The dust bin of a robot vacuum needs a cover by which the owner also lifts it, full, out of its well with one hand. From the middle of the bin's rim (x across, y back, z up, in mm) the bin is 165 x 78.8 with 9 mm corners and 2 mm walls, and each side has an 8 mm wide barb at y −5 with its underside at z −11 and its tip at x 83.5; a 3 mm wide foam seal, 1.5 thick, lies on the rim and wants a third of squeeze, and behind, over 100 mm of width, a filter's foam must be pressed to z 0.4 at y 28 and a mesh frame kept down at y 22. The filter's two rails rise to the rim at x 45 to 52 on each side, y 19 to 38, with strips of the same seal on them. The robot's lid leaves room up to z 3.2, and the well has side recesses to x 84.9 from y −13.6 to 3.6, with their floor at z −16; suction is 1,200 Pa, a full bin weighs about 0.4 kg, and volume is 60,000 a year.

There is no height for a handle, so the grip goes downwards. Two pockets, 9 mm deep, leave a hollow ridge 10 mm wide between them that finger and thumb can pinch.

The plate is 2 mm thick, with its underside 1 mm above the rim, which squeezes the seal from 1.5 to 1 mm. Suction helps: 1,200 Pa on 0.013 m² draws the cover down with 16 N. A lip inside the walls guides it on, with 1 mm of play, and two low ribs press on the filter's foam and keep the mesh frame down.

At each side a tab 16 mm wide and 1.7 mm thick reaches down in the well's recess, and its window snaps over the barb. Passing the barb bends it 0.7 mm at 12 mm from its root, a strain of 1.5 × 1.7 × 0.7 / 144 = 1.2%, which ABS takes repeatedly at a rounded root. The tab's inner root has a 0.5 mm radius, for which the foam gives way and which holds the peak there to about 1.4 × 1.2 = 1.7%. A sharp corner could double the strain to about 2.5%, where ABS yields, and the tab might crack in use. Clear ABS also shows how full the bin is. A slide in the mould forms each window.

The model, in FreeCAD:

```python
"""Bin cover. Two tabs latch it on the bin, which finger and thumb lift by its pockets; suction draws it down on its seal.

The origin is the robot's, not the bin's: the middle of the bin's rim lies at (0, 45, 73)."""

import math
import FreeCAD as App
import Part
from FreeCAD import Vector

DRAFT, RIB_DRAFT = 1.0, 0.6
BIN_X = 82.5
BIN_Y0 = 5.6
BIN_Y1 = 84.4
BIN_Z = 23.4
BIN_TOP = 74
BIN_R = 9
BIN_WALL = 2
COVER_SEAL = (3, 1.5)
FILTER_SIZE = (96, 44, 10)
FILTER_BAY = (99.7, 48)
FILTER_Y = 78
MESH_FRAME_T = 2
LATCH_Y = 40
LATCH_W = 16
LATCH_Z = BIN_TOP - 12
LATCH_X = (BIN_X + 0.1, BIN_X + 1.8)
LATCH_ROOT_R = 0.5  # a sharp root could double the strain as the tab passes the barb


def slab(x0, x1, y0, y1, z, r=0):
    """A closed rectangular outline at height z, its corners rounded by r."""
    if not r:
        return Part.makePolygon([Vector(x0, y0, z), Vector(x1, y0, z), Vector(x1, y1, z), Vector(x0, y1, z), Vector(x0, y0, z)])
    up = Vector(0, 0, 1)
    return Part.Wire([
        Part.makeLine(Vector(x0 + r, y0, z), Vector(x1 - r, y0, z)),
        Part.makeCircle(r, Vector(x1 - r, y0 + r, z), up, 270, 360),
        Part.makeLine(Vector(x1, y0 + r, z), Vector(x1, y1 - r, z)),
        Part.makeCircle(r, Vector(x1 - r, y1 - r, z), up, 0, 90),
        Part.makeLine(Vector(x1 - r, y1, z), Vector(x0 + r, y1, z)),
        Part.makeCircle(r, Vector(x0 + r, y1 - r, z), up, 90, 180),
        Part.makeLine(Vector(x0, y1 - r, z), Vector(x0, y0 + r, z)),
        Part.makeCircle(r, Vector(x0 + r, y0 + r, z), up, 180, 270),
    ])


def paired(shape):
    return [shape, shape.mirror(Vector(0, 0, 0), Vector(1, 0, 0))]


def prism(x0, x1, y0, y1, z0, z1, draft=DRAFT, r=0):
    """A slab from z0 to z1, narrowing on the way by the draft (widening if it is negative)."""
    d = abs(z1 - z0) * math.tan(math.radians(draft))
    start = slab(x0, x1, y0, y1, z0, r)
    end = slab(x0 + d, x1 - d, y0 + d, y1 - d, z1, r - d if r else 0)
    return Part.makeLoft([start, end], True, True)


def bin_prism(z0, z1, draft=DRAFT, grow=0):
    return prism(-BIN_X - grow, BIN_X + grow, BIN_Y0 - grow, BIN_Y1 + grow, z0, z1, draft, BIN_R + grow)


def latch_window():
    return Part.makeBox(2 * LATCH_X[1], 8.6, 3.45, Vector(-LATCH_X[1], LATCH_Y - 4.3, LATCH_Z - 0.05))


def latch_root():
    """The radius between plate and tab, sunk slightly into both."""
    r, x, z = LATCH_ROOT_R, LATCH_X[0] + 0.01, BIN_TOP + 0.01
    y = LATCH_Y - LATCH_W / 2 + 0.05  # ends just within the tab's drafted sides
    arc = Part.Arc(Vector(x - r, y, z), Vector(x - 0.293 * r, y, z - 0.293 * r), Vector(x, y, z - r)).toShape()
    lines = Part.makePolygon([
        Vector(x, y, z - r),
        Vector(x + 0.2, y, z - r),
        Vector(x + 0.2, y, z + 0.2),
        Vector(x - r, y, z + 0.2),
        Vector(x - r, y, z),
    ])
    return Part.Face(Part.Wire([arc] + lines.Edges)).extrude(Vector(0, LATCH_W - 0.1, 0))


def pockets(grow, z0, z1):
    return paired(prism(5 - grow, 27 + grow, 22 - grow, 52 + grow, z0, z1, 2, 5 + grow))


top = BIN_TOP + 2
latch_y = (LATCH_Y - LATCH_W / 2, LATCH_Y + LATCH_W / 2)

cover = bin_prism(BIN_TOP, top, 3)
cover = cover.fuse(prism(-LATCH_X[1], LATCH_X[1], *latch_y, BIN_TOP, top, 3)).removeSplitter()
cover = cover.multiFuse(paired(prism(*LATCH_X, *latch_y, BIN_TOP, LATCH_Z - 4, RIB_DRAFT))).removeSplitter()
cover = cover.multiFuse(paired(latch_root())).removeSplitter()
cover = cover.cut(latch_window())

lip = bin_prism(BIN_TOP, BIN_TOP - 4, grow=-COVER_SEAL[0])
lip = lip.cut(bin_prism(BIN_TOP, BIN_TOP - 4, -DRAFT, -COVER_SEAL[0] - 1.5))
lip = lip.cut(prism(-FILTER_BAY[0] / 2 - 3.2, FILTER_BAY[0] / 2 + 3.2, FILTER_Y - 5, BIN_Y1, BIN_TOP, BIN_TOP - 4, -DRAFT))
cover = cover.fuse(lip).removeSplitter()

cover = cover.multiFuse(pockets(BIN_WALL, BIN_TOP, BIN_TOP - 9)).removeSplitter()
for pocket in pockets(0, top, BIN_TOP - 9 + BIN_WALL):
    cover = cover.cut(pocket)

for y in (FILTER_Y - FILTER_SIZE[2] / 2, FILTER_Y - FILTER_SIZE[2] - MESH_FRAME_T / 2):  # ribs that bear on the filter's seal and on the mesh's frame
    w = FILTER_BAY[0] / 2 + 0.2
    cover = cover.fuse(prism(-w, w, y - 1, y + 1, BIN_TOP, BIN_Z + BIN_WALL + FILTER_BAY[1]))

result = cover.removeSplitter()
Part.show(result)
```
